A prosthetic thumb bends about a knuckle axis; this block carries that knuckle on the thumb's carrier. Origin on the axis (x), z towards the tip, y to the thumb's back.

A worm-wheel segment 4 mm wide stands fixed in the block, located by a 3 mm fitted screw at (y, z) −1.6, −6.6 and a 2 mm dowel at 2.6, −6.4. The foot of the worm's bracket, 10.8 mm wide, travels round it within a radius of 17.4 mm, starting 22° behind straight down and swinging 82° further back. Guard cheeks of 2.9 mm radius turn on the axis. When the thumb opens, the guard lands on a shoulder falling 20° towards the back.

The carrier's face is at z = −21.5, with a recess 9 × 10 mm, 2.2 mm deep, centred at y = 5, and an M3 screw at y = 6.2. A flat lead comes up at x = −2.9, y = 2.7 in a 2 mm sleeve.

Expect 21 N at the tip, 79 mm out, pushing back: 1.7 N m. 300 yearly.

The two fasteners that hold the wheel segment are 4.2 mm apart, so 1.7 N m loads each with about 400 N. They need solid metal on both sides. The segment stands in a slot of 4.06 mm between cheeks 5.5 mm thick, and the holes are reamed through block and segment together.

Below, a pocket open to the back lets the bracket swing. It is 11.4 mm wide, 0.3 mm clear on each side, and its floor at z = −18.8 lies 1.4 mm below the bracket's path.

At the carrier, the tip force gives 21 × 0.1 = 2.1 N m. Over the 6.3 mm from the screw to the back edge that is about 330 N, easy for one M3 with 4 mm of thread engaged. A tang 2 mm high keeps the block from turning.

Crossing slots, a pocket and reamed holes in a small batch point to milling, in aluminium 7075.

The part in build123d (millimetres):

```python
"""Thumb block."""

import math
from collections import namedtuple
from build123d import *

Bore = namedtuple("Bore", "kind d at way deep blind pitch", defaults=[False, None])  # kind: drill, ream, tap, seat or sink
PX = (1, 0, 0)
MX = (-1, 0, 0)
PY = (0, 1, 0)
PZ = (0, 0, 1)
MZ = (0, 0, -1)
COARSE = {1.6: 0.35, 2: 0.4, 2.5: 0.45, 3: 0.5, 4: 0.7, 8: 1.25}
LEAD_IN = 0.3


def polar(r, angle, centre=(0, 0)):
    return centre[0] + r * math.cos(math.radians(angle)), centre[1] + r * math.sin(math.radians(angle))


OPEN = 22
WHEEL_W = 4
BLOCK_W, BLOCK_FRONT, BLOCK_BACK, BLOCK_TOP, BLOCK_ROUND = 15, -6, 12.5, -1.8, 4.5
BLOCK_BASE, THUMB_BASE = -23.5, -21.5
FACET_FOOT, FACET_TOP, WHEEL_SLOT_END = -11.5, -3.8, -11.3
GUARD_SLOPE, CHEEK_R, CHEEK_GAP = 42, 2.9, 0.3
POCKET_W, POCKET_FRONT, POCKET_FLOOR, POCKET_ROOF, BOSS_BACK = 11.4, -2.6, -18.8, -9, 4.3
TANG_W, TANG_DEPTH, TANG_Y, TANG_R, TANG, THUMB_TANG, TANG_CHAMFER = 9, 10, 5, 3.2, 7.5, 2, 0.4
SEAT_SCREW = 4.7
LOCK_SCREW, LOCK_DOWEL = (-1.6, -6.6), (2.6, -6.4)  # a fitted screw and a dowel, in holes that are reamed through block and sector together
LOCK_HEAD_X, LOCK_SHANK, LOCK_THREAD = 5.9, (3, 9.5), (2.5, 3.8)  # diameter and length; the shank reaches into the far cheek
SECTOR_PIN, SECTOR_PIN_END, SECTOR_PLAY = (2, 10), -3.85, 0.06  # ISO 8734; the x that it is pressed in to; the sector's play in its slot
LEAD_HOLE, SLEEVE, THUMB_SCREW_Y = (-2.9, 2.7), (2, 1.5), 6.2  # a sleeve is the lead's grommet: outside, bore
LEAD_EXIT, LEAD_EXIT_DEEP = (-4.9, 3.5), 7  # the lead leaves the block square to its shoulder: at this x, and so far from the spindle
SHOULDER_SLOPE, SHOULDER_R = OPEN - GUARD_SLOPE, CHEEK_R + CHEEK_GAP  # the guard's lower edge stops on this shoulder when the digit is open
SHOULDER = polar(SHOULDER_R, SHOULDER_SLOPE - 90)
EXIT_MOUTH = Pos(LEAD_EXIT[0], *polar(LEAD_EXIT[1], SHOULDER_SLOPE, SHOULDER)) * Rot(SHOULDER_SLOPE, 0, 0)


def outline(points):
    """A face through corners (u, v), or (u, v, radius) where they are rounded."""
    if sum(a[0] * b[1] - b[0] * a[1] for a, b in zip(points, [*points[1:], points[0]])) < 0:
        points = points[::-1]
    face = Face(Wire.make_polygon([(p[0], p[1], 0) for p in points]))
    for p in points:
        if len(p) > 2:
            face = face.fillet_2d(p[2], [min(face.vertices(), key=lambda v: math.dist((v.X, v.Y), p[:2]))])
    return face


def oblong(u0, u1, v0, v1, r=0):
    return outline([(u, v, r) if r else (u, v) for u, v in ((u0, v0), (u1, v0), (u1, v1), (u0, v1))])


def box(x0, x1, y0, y1, z0, z1):
    return Solid.make_box(x1 - x0, y1 - y0, z1 - z0, Plane((x0, y0, z0)))


def rod(d, at, way, length):
    return Solid.make_cylinder(d / 2, length, Plane(at, z_dir=way))


def prism(face, axis, start, end):
    """The face drawn out along x (it lies in y, z), y (x, z) or z (x, y)."""
    plane, way = {"x": (Plane.YZ, PX), "y": (Plane.XZ, PY), "z": (Plane.XY, PZ)}[axis]
    return Solid.extrude((plane * face).translate(Vector(way) * start), Vector(way) * (end - start))


def spun(profile):
    """The solid of a profile (radius, z) about z."""
    return Solid.revolve(Plane.XZ * outline(profile), 360, Axis.Z)


def pitch_of(bore):
    return bore.pitch or COARSE[bore.d]


def pilot_of(bore):
    """Diameter and depth of the drill that goes before a tap or a reamer."""
    if bore.kind == "tap":
        return bore.d - pitch_of(bore), bore.deep + 1.6 * pitch_of(bore)
    return bore.d - 0.2, bore.deep + 0.6


def bored(table):
    """What a table of bores takes away. Threads are plain, at their major diameter."""
    cuts = []
    for bore in table:
        if bore.kind == "sink":
            cuts.append(Solid.make_cone(bore.d / 2, 0.2, bore.d / 2 - 0.2, Plane(bore.at, z_dir=bore.way)))
            continue
        cuts.append(rod(bore.d, bore.at, bore.way, bore.deep))
        if bore.kind == "ream":
            cuts.append(Solid.make_cone(bore.d / 2 + LEAD_IN, bore.d / 2 - 0.1, LEAD_IN + 0.1, Plane(bore.at, z_dir=bore.way)))
        if bore.blind and bore.kind in ("tap", "ream"):
            r, deep = pilot_of(bore)[0] / 2, pilot_of(bore)[1]
            cuts.append(Plane(bore.at, z_dir=bore.way) * spun([(0, 0), (r, 0), (r, deep), (0, deep + r * math.tan(math.radians(20)))]))
    return cuts


def bore_in(place, kind, d, at, way, *rest):
    return Bore(kind, d, tuple((place * Pos(*at)).position), tuple((place * Pos(*way)).position - place.position), *rest)


def block_section(back=BLOCK_BACK, grow=0.0):
    half, front, r = BLOCK_W / 2 + grow, BLOCK_FRONT - grow, BLOCK_ROUND + grow
    return outline([(-half, front, r), (half, front, r), (half, back, 1.5), (-half, back, 1.5)])


def tang_section(play=0.0):
    return oblong(-TANG_W / 2 - play / 2, TANG_W / 2 + play / 2, TANG_Y - TANG_DEPTH / 2 - play / 2, TANG_Y + TANG_DEPTH / 2 + play / 2, TANG_R + play / 2)


def block_bores(thumb):
    base = THUMB_BASE - THUMB_TANG if thumb else BLOCK_BASE - TANG
    fixing = (Bore("tap", 3, (0, THUMB_SCREW_Y, base), PZ, POCKET_FLOOR - base) if thumb else
              Bore("tap", 3, (0, TANG_Y - TANG_DEPTH / 2, BLOCK_BASE - SEAT_SCREW), PY, TANG_DEPTH))
    return [fixing, Bore("drill", SLEEVE[0], (*LEAD_HOLE, base), PZ, POCKET_FLOOR - base),
            Bore("seat", 5, (BLOCK_W / 2, *LOCK_SCREW), MX, BLOCK_W / 2 - LOCK_HEAD_X, True), Bore("ream", LOCK_SHANK[0], (LOCK_HEAD_X, *LOCK_SCREW), MX, LOCK_SHANK[1] + 0.15, True),
            Bore("tap", LOCK_THREAD[0], (-BLOCK_W / 2, *LOCK_SCREW), PX, (BLOCK_W - WHEEL_W) / 2),
            Bore("ream", SECTOR_PIN[0], (BLOCK_W / 2, *LOCK_DOWEL), MX, BLOCK_W / 2 - SECTOR_PIN_END, True), bore_in(EXIT_MOUTH, "drill", SLEEVE[0], (0, 0, 0), MZ, LEAD_EXIT_DEEP, True)]


thumb = True

base, tang = (THUMB_BASE, THUMB_TANG) if thumb else (BLOCK_BASE, TANG)
with BuildPart() as part:
    with BuildSketch(Plane.XY.offset(base)):
        add(block_section())
    extrude(amount=BLOCK_TOP - base)
    with BuildSketch(Plane.YZ):
        add(outline([(BLOCK_FRONT, base), (BLOCK_FRONT, FACET_FOOT), (FACET_TOP, BLOCK_TOP), (SHOULDER[0], BLOCK_TOP), SHOULDER, polar(16, SHOULDER_SLOPE, SHOULDER), (14, base)]))
        Circle(SHOULDER_R, mode=Mode.SUBTRACT)
    extrude(amount=BLOCK_W, both=True, mode=Mode.INTERSECT)
    with BuildSketch(Plane.XZ):
        add(oblong(-BLOCK_W / 2, BLOCK_W / 2, base - 5, BLOCK_TOP, 1.5))
    extrude(amount=20, both=True, mode=Mode.INTERSECT)
    add(prism(tang_section(), "z", base - tang, base))
    chamfer(part.edges().group_by(Axis.Z)[0], TANG_CHAMFER)
    add(prism(oblong(-POCKET_W / 2, POCKET_W / 2, POCKET_FLOOR, POCKET_ROOF, 2.1), "y", POCKET_FRONT, 15), mode=Mode.SUBTRACT)
    add(box(-POCKET_W / 2, POCKET_W / 2, BOSS_BACK, 15, POCKET_ROOF - 3, 0), mode=Mode.SUBTRACT)
    add(box(-(WHEEL_W + SECTOR_PLAY) / 2, (WHEEL_W + SECTOR_PLAY) / 2, -10, 15, WHEEL_SLOT_END, 0), mode=Mode.SUBTRACT)
    add(bored(block_bores(thumb)), mode=Mode.SUBTRACT)

result = part.part
```
